Behind the roller brush of a floor scrubber sits a debris hopper, and something has to bridge the gap between the hopper and the floor so that the brush can throw dirt up and in. Measure from the brush's axis, which runs 33 mm above the floor in work. The brush is 68 mm across. The hopper's front wall is 46 mm behind the axis, from 22 mm below it up to a sill 11 mm above it; the opening over the sill is 344 mm wide. The side plates are 368 mm apart. The piece stays on the hopper when that is drawn out sideways, drags over wet tiles and joints with detergent, and must not touch the bristles. 1,000 a year.

The section is the same along the whole width, so this is an extruded profile sawn to 356 mm. The die is cheap, and EPDM stands water and detergent and bends over tile joints. The length covers the hopper's opening with 6 mm to spare at each end, and leaves 6 mm to each side plate.

A flat back, 20 mm high, is bonded to the hopper's wall. From just under the sill the front face slopes down to the floor as one straight ramp, so dirt meets no step on its way up. The ramp passes the bristles with 3 mm to spare.

The lip is about 4 mm thick where it leaves the back and 2.2 mm at its tip, so it bends near the floor and keeps its slope higher up. Its tip reaches 34 mm below the brush's axis. That is 1 mm more than the floor, so it stays in light contact.

CAD program (FreeCAD, mm):

```python
"""Wiper. X points forward, Y left, Z up. The brush's axis runs along Y at X = 185, Z = 58; in work the floor is at Z = 25."""

import FreeCAD as App
import Part
from FreeCAD import Vector

LEFT = Vector(0, 1, 0)
WIPER, WIPER_HALF = [(138.8, 68), (138.6, 48), (146, 44), (158, 24), (160, 25)], 178


def flank(corners, y0, y1):
    """Extrudes an outline in X and Z from y0 to y1."""
    points = [Vector(x, y0, z) for x, z in corners]
    return Part.Face(Part.makePolygon(points + points[:1])).extrude(LEFT * (y1 - y0))


wiper = flank(WIPER, -WIPER_HALF, WIPER_HALF)

result = wiper
Part.show(result)
```
